- Job: covers the UV-C lamp in the underside of a floor robot, lets the light down to the floor and keeps fingertips of 8 mm off the tube.
- Datum: centre of the opening in the lid, at the lid's underside, 11 mm above the floor.
- Lid: 2 mm thick, opening 134 x 29.2 mm; in its upper 1 mm the opening is 0.9 mm larger all round. The flat chassis floor closes on the lid from above, around a lamp well 24 mm wide.
- Lamp: glass from x = -45 to 59.5, its lowest point 5.5 mm up. Its base and plug lie from x = -66 to -45 and need no light.
- Two soft lamp mounts rest on the cover's top, 2 mm up.
- Load: the robot, 33 N, may hang on a door sill that runs along x.
- Light of 254 nm whenever the robot cleans; damp floors.
- 60,000 a year.

The cover must be open to light, closed to fingers, and last under UV-C. I mould it in ASA, which lacks the butadiene that makes ABS embrittle in such light; its life is still to be tested.

The plate is 2 mm thick and flush with the lid. A flange in its upper 1 mm, 0.75 mm beyond the opening, is trapped between lid and chassis, so no screws are needed.

Fourteen columns of four openings start at x = -44. They measure 6.75 x 5.5 mm, the last column being narrower, and stop an 8 mm fingertip. Bars of 1.3 mm leave about 72 % of the grid open. The end over the lamp's base stays blank, and gives the gate a place away from the thin bars.

On a sill, thirteen cross bars share 33 N, 2.5 N each. Over a span of 25.8 mm that is 2.5 x 25.8 / 4 / 0.87 = 19 MPa, well below yield.

The model, in FreeCAD:

```python
"""Lamp grille. z = 0 is the floor; the brief's datum lies at x = 0, y = -47.4, z = 11."""

import FreeCAD as App
import Part
from FreeCAD import Vector

FLOOR = 11
LID_Z = 13
GRILLE, GRILLE_FIRST, GRILLE_PITCH, GRILLE_BAR = (-67, 67, -62, -32.8), -44, 8.05, 1.3


def grown(x0, x1, y0, y1, r, by, z0, z1):
    box = Part.makeBox(x1 - x0 + 2 * by, y1 - y0 + 2 * by, z1 - z0, Vector(x0 - by, y0 - by, z0))
    upright = [e for e in box.Edges if e.BoundBox.ZLength > (z1 - z0) / 2]
    return box.makeFillet(r + by, upright)


y0, y1, rows = GRILLE[2] + 1.7, GRILLE[3] - 1.7, 4
height = (y1 - y0 + GRILLE_BAR) / rows
edges = [GRILLE_FIRST + k * GRILLE_PITCH for k in range(14)]

p = grown(*GRILLE, 1, -0.15, FLOOR, LID_Z)
p = p.fuse(grown(*GRILLE, 1, 0.75, FLOOR + 1, LID_Z)).removeSplitter()

openings = []
for x in edges:
    width = min(GRILLE_PITCH - GRILLE_BAR, GRILLE[1] - 2 - x)
    for k in range(rows):
        openings.append(Part.makeBox(width, height - GRILLE_BAR, LID_Z - FLOOR, Vector(x, y0 + k * height, FLOOR)))

result = p.cut(openings).removeSplitter()
Part.show(result)
```
